A hollow peg slides in a slot in a toy's side panel. This part closes its inner end and keeps it from pulling out.

- Datum: the peg's end face, about 6 mm across, square to its axis.
- The peg is PP with a 4.0 mm bore, usable to 8 mm deep.
- The panel's face is 0.2 mm from the datum. Its slot is 7 mm wide, and the peg travels 23 mm along it.
- A guard plate, fitted later, stands 3.65 mm from the datum on the open side. A deck lies 8.3 mm above the axis.
- Loads are light: sideways rubbing against the panel, and a child's fingers.
- It is pushed in by thumb, with no glue or tool.
- 60,000 a year, at the lowest piece price.

It has to be round, smooth against wood and slightly springy in a bore. At 60,000 a year that suits injection-moulded PP.

The head is 15.6 mm across and overlaps the 7 mm slot by 4.3 mm each side, yet clears the deck by 0.5 mm, or by 0.1 mm when the peg, 6.2 mm across here, lies against the top of the slot. It is 3.4 mm high, 0.25 mm short of the guard. The guard therefore traps it, and the stem needs no snap.

The stem is 7 mm long, with a bevelled tip. It is 4.1 mm in the 4.0 mm bore only for the first 1.3 mm from the boss, and 3.9 mm from there to the tip. Tight over its whole length, it would be too much for a thumb: with PP at 1300 MPa, 0.1 mm of interference presses at about 8 MPa, and 6.3 mm of grip at a friction of 0.25 would take some 160 N, where a thumb gives about 50 N. Past the bevel at the bore's mouth the short length leaves 1 mm of grip, or about 25 N. A boss inside the head seats on the peg's end and sets the depth.

Solid, head and stem would sink and cool slowly. The head is a shell with 1.4 mm walls, and a core of about 2 mm leaves 1 mm of wall in the stem. Both hollows open the same way, so a simple two-part mould releases it.

The part in build123d (millimetres):

```python
"""Peg cap."""

from build123d import *

PEG_D = 6.5
PEG_HEAD_D = 15.6
PEG_CAP_HEAD = 3.4
PEG_WALL = 1.4
STEM_D = 4.0
STEM_LONG = 8.0
STEM_TIGHT = 0.1
STEM_LOOSE = 0.1
STEM_GRIP = 1.3  # the stem is tight only this far from the boss, so that a thumb can push it in
PEG_FILLET = 0.4


def outline(*corners):
    """A polygon; a third number rounds that corner."""
    with BuildSketch() as shape:
        Polygon(*[c[:2] for c in corners], align=None)
        for x, y, radius in (c for c in corners if len(c) == 3):
            fillet(shape.vertices().sort_by_distance((x, y, 0))[0], radius)
    return shape.sketch


def peg_head(high):
    """Half section of a hollow mushroom head, whose rim stands on y = 0."""
    rim = PEG_HEAD_D / 2
    with BuildSketch() as head:
        add(outline((0, 0), (rim, 0), (rim - 0.1, high - 1, high - 1.6), (PEG_D / 2, high, 12), (0, high)))
        add(outline((0, 0), (rim - PEG_WALL, 0), (rim - PEG_WALL - 0.1, high - 0.8 - PEG_WALL, high - 2.8), (PEG_D / 2, high - PEG_WALL), (0, high - PEG_WALL)), mode=Mode.SUBTRACT)
    return head.sketch


stem, boss, roof = (STEM_D + STEM_TIGHT) / 2, STEM_D / 2 + 0.7, PEG_CAP_HEAD - PEG_WALL
slim = (STEM_D - STEM_LOOSE) / 2
with BuildPart() as cap:
    with BuildSketch(Plane.XZ) as section:
        add(peg_head(PEG_CAP_HEAD))
        add(outline((1.1, roof + 0.5), (0.9, roof), (1.0, -STEM_LONG + 1), (slim - 0.4, -STEM_LONG + 1), (slim, -STEM_LONG + 1.4),
                    (slim, -STEM_GRIP - 0.1), (stem, -STEM_GRIP),
                    (stem, 0), (boss - 0.05, 0), (boss, roof), (boss, roof + 0.5)))
        fillet([section.vertices().sort_by_distance((x, roof, 0))[0] for x in (0.9, boss)], PEG_FILLET)
    revolve(axis=Axis.Z)

result = cap.part
```
